Bare steel rod cuts into the hand when a full basket weighs 117 N, so the handle needs a soft cover. The rod is 6.16 mm thick over its paint. Its middle is straight for 256 mm and then bends away at each end with a 99 mm radius on the centre line. Both ends of the rod are already flattened to 11.8 mm when the cover goes on. Folded down, the handle rests through this cover on a painted 6 mm rim, and the two coats must not touch. Expect rain, sun and a hand 85 mm wide; 20,000 a year.

A closed tube that fits the rod would have to stretch by almost half to pass the flattened ends. The grip is therefore an extruded foam rubber sleeve, slit along its whole length, opened, laid round the painted rod and glued shut.

The bore is 6.2 mm, just over the rod and its paint, with a film's room for glue. At 12 mm outside, the wall is 2.9 mm. It spreads the load to about 117 / (12 x 85) = 0.11 MPa, half of what the bare rod gives, and keeps the rod off the rim when folded.

The sleeve covers the straight and runs 19 degrees into each bend, about 322 mm in all. The slit lies on the flat side of the handle, in neither the inside nor the outside of the bends. There its edges are neither stretched nor squeezed, so the glued seam isn't pulled open.

CAD program (OpenSCAD, mm):

```openscad
// Grip.

$fn = 96;

WIRE = 6;
MIDDLE_DROP = 90;
BASE_L = 360;
RIB_KNEE = 17;
RIB_LEAN = 14.5;

// How far the basket's rim stands out beyond the ring round its floor, when the rods of its sides lean so many degrees. The handle's length follows from it.
function flare(lean) = RIB_KNEE + MIDDLE_DROP * tan(lean) + WIRE / cos(lean);

FLARE = flare(RIB_LEAN);
RING_L = BASE_L + 2 * FLARE;
RING_R = 99;
PIVOT_WASHER_T = 1;
FLAT_T = 0.4 * WIRE;
GRIP_D = 12;
GRIP_BORE = 6.2;
GRIP_WRAP = 19; // it runs so many degrees into each bend
GRIP_SLIT = 0.2; // the sleeve is slit along its length, laid round the finished handle and glued shut
LUG_X = RING_L / 2 + WIRE / 2;
HANDLE_L = 2 * (LUG_X - PIVOT_WASHER_T - FLAT_T / 2);

straight = HANDLE_L / 2 - RING_R;
eps = 0.01;

// the slit ring, open towards -z
module slit_ring() {
    difference() {
        circle(d = GRIP_D, $fn = 96);
        circle(d = GRIP_BORE, $fn = 96);
        translate([-GRIP_SLIT / 2, -GRIP_D])
            square([GRIP_SLIT, GRIP_D]);
    }
}

// the sleeve's run into the bend at +x
module bend() {
    translate([straight, RING_R, 0])
        rotate([0, 0, -90])
            rotate_extrude(angle = GRIP_WRAP, $fn = 384)
                translate([RING_R, 0])
                    slit_ring();
}

union() {
    rotate([90, 0, 90])
        linear_extrude(height = 2 * (straight + eps), center = true)
            slit_ring();
    bend();
    mirror([1, 0, 0])
        bend();
}
```
